The idler at the rear of a rubber track slides to tension it. We need a piece on the outside of the track frame that keeps the outer end of its axle at the right height.

Origin: the axle screw (M12) of the rearmost road wheel; x forward, z up.

- The idler's axle carries a 20 mm bush, 6.5 mm long. It travels from x -214 to x -164 at z 89, and must stop at the rear end.
- An M10 thread in the frame plate is free at x 80, z 66.
- A 10 mm mud drain in that plate, at x 35, z 32, stays open.

A screw elsewhere takes the track's pull. What is left here is up to 2 kN vertically on the bush. Mud and stones are normal. 600 a year.

The bush pushes up or down as much as 214 mm behind the M12 screw. A strip on that screw alone would swing, so the piece also reaches forward to the M10 thread and becomes a triangle.

It is laser-cut from 5 mm S355 and powder-coated. The bush is 6.5 mm long, so a washer on its end can't clamp the plate and the idler still slides. The slot is 20.4 mm high with 50 mm between its end centres, and its rear end is the stop. Clearance holes of 13 and 11 mm take the screws, and a 10 mm hole keeps the drain open.

The outline is the taut line round radii of 30, 30 and 20 mm. At the slot's front end, with the bush fully back, the moment is 2 kN x 50 mm = 100 Nm. The 43 mm strip below the slot would carry that alone at about 65 MPa.

The part in CadQuery (millimetres):

```python
"""Idler arm. Steadies the outer end of the idler's axle.
The rearmost road wheel's M12 screw, the brief's origin, lies at (-360, 110) here; the sketch's y is the brief's z."""

import math
import cadquery as cq

CARCASS, LUG_H = 14, 18
WHEEL_R, WHEEL_PITCH, WHEELS = 78, 180, 5
WHEEL_Z = LUG_H + CARCASS + WHEEL_R
WHEEL_XS = [WHEEL_PITCH * (k - (WHEELS - 1) / 2) for k in range(WHEELS)]
IDLER = (-564, 199)
PLATE_T = 5
ARM_BOLT, ARM_R, LINK_R = (-280, 176), 30, 20
TENSION_OUT, TENSION_IN = 10, 40  # the idler's travel
BUSH_D = 20
CLEAR = {3: 3.2, 5: 5.5, 6: 6.6, 8: 9, 10: 11, 12: 13}  # clearance holes


def polar(r, angle, centre=(0, 0)):
    return centre[0] + r * math.cos(math.radians(angle)), centre[1] + r * math.sin(math.radians(angle))


def loop(circles):
    """The taut line round circles (x, y, r), given anticlockwise."""
    normals = [math.degrees(math.atan2(b[1] - a[1], b[0] - a[0]) - math.acos((a[2] - b[2]) / math.dist(a[:2], b[:2])))
               for a, b in zip(circles, circles[1:] + circles[:1])]
    line = cq.Workplane("XY").moveTo(*polar(circles[0][2], normals[-1], circles[0]))
    for k, (here, following) in enumerate(zip(circles, circles[1:] + circles[:1])):
        start, wrap = normals[k - 1], (normals[k] - normals[k - 1]) % 360
        line = line.threePointArc(polar(here[2], start + wrap / 2, here), polar(here[2], normals[k], here))
        line = line.lineTo(*polar(following[2], normals[k], following))
    return line.close()


result = (
    loop([(IDLER[0] - TENSION_OUT, IDLER[1], ARM_R), (WHEEL_XS[0], WHEEL_Z, ARM_R), (*ARM_BOLT, LINK_R)])
    .extrude(PLATE_T)
    .faces(">Z").workplane(origin=(0, 0, PLATE_T))
    .pushPoints([(IDLER[0] + (TENSION_IN - TENSION_OUT) / 2, IDLER[1])])
    .slot2D(TENSION_IN + TENSION_OUT + BUSH_D + 0.4, BUSH_D + 0.4)
    .cutThruAll()
    .pushPoints([(WHEEL_XS[0], WHEEL_Z)]).hole(CLEAR[12])
    .pushPoints([ARM_BOLT]).hole(CLEAR[10])
    .pushPoints([(WHEEL_XS[0] + 35, WHEEL_Z + 32)]).hole(10)
)
```
